A drone's chemical tank ends in a ring, and this piece closes it and carries the pump unit below. Datum: the ring's axis, at its flat underside; z up.

- Ring: 74 mm bore, 114 mm outside, six M5 threads on a 98 mm circle. An O-ring sits in a rebate at the bore's lower edge and seals on this piece.
- Pump unit below: M4 threads at (±10, ±16), with a flat gasket 53 mm across around a 20 mm inlet. The screws go in from the tank side.
- A self-closing valve with an M24×1.5 stem, 6 mm long, stands on the axis. Its cage above is 29 mm across.
- Load: about 65 N from the liquid and 60 N from the pumps in a hard landing.
- Constantly wet with crop chemicals.
- Yearly need: 500.

The loads are small, so sealing and centring decide the shape. At 500 a year a round plate is turned from acetal rod, which cuts cleanly, takes a thread and needs no coating.

The plate is 114 mm across, like the ring, and 6 mm thick, which gives the valve's stem its full thread. Its flat top is drawn hard against the ring and closes the O-ring's rebate. A rim 73.4 mm across and 6 mm high enters the 74 mm bore, centres the plate and, with its chamfer, leads it in. The rim is only 5 mm thick, so the middle stays open for the valve's cage and the pump screws' heads.

Six 5.5 mm holes take the ring's screws, outside the seal. The four 4.5 mm pump holes are inside it, but they fall within the pump gasket, which seals them too.

CAD program (OpenSCAD, mm):

```openscad
// Sump plate. z = 0 is its own underside, 6 mm below the ring's.

$fn = 192;
eps = 0.01;

CLEAR_M4 = 4.5;  // ISO 273
CLEAR_M5 = 5.5;
SUMP_RING_BORE = 74;
SUMP_PLATE_D = 114;
SUMP_PLATE_T = 6;
SUMP_SCREWS = [6, 49];  // count, radius
FOOT_THREAD = 24;
PUMP_BOLTS = [for (x = [-10, 10], y = [-16, 16]) [x, y]];

function ring(count, r, start = 0) =
    [for (k = [0 : count - 1]) r * [cos(start + 360 * k / count), sin(start + 360 * k / count)]];

module drill(points, d, depth) {
    for (p = points)
        translate([p.x, p.y, -eps])
            cylinder(d = d, h = depth + 2 * eps);
}

SUMP_PILOT = SUMP_RING_BORE / 2 - 0.3;
SUMP_PLATE_PROFILE = [
    [FOOT_THREAD / 2, 0],
    [SUMP_PLATE_D / 2, 0],
    [SUMP_PLATE_D / 2, SUMP_PLATE_T],
    [SUMP_PILOT, SUMP_PLATE_T],
    [SUMP_PILOT, SUMP_PLATE_T + 5],
    [SUMP_PILOT - 1, SUMP_PLATE_T + 6],
    [SUMP_PILOT - 5, SUMP_PLATE_T + 6],
    [SUMP_PILOT - 5, SUMP_PLATE_T],
    [FOOT_THREAD / 2, SUMP_PLATE_T]
];

module plate() {
    difference() {
        rotate_extrude() polygon(SUMP_PLATE_PROFILE);
        drill(PUMP_BOLTS, CLEAR_M4, SUMP_PLATE_T);
        drill(ring(SUMP_SCREWS[0], SUMP_SCREWS[1]), CLEAR_M5, SUMP_PLATE_T);
    }
}

plate();
```
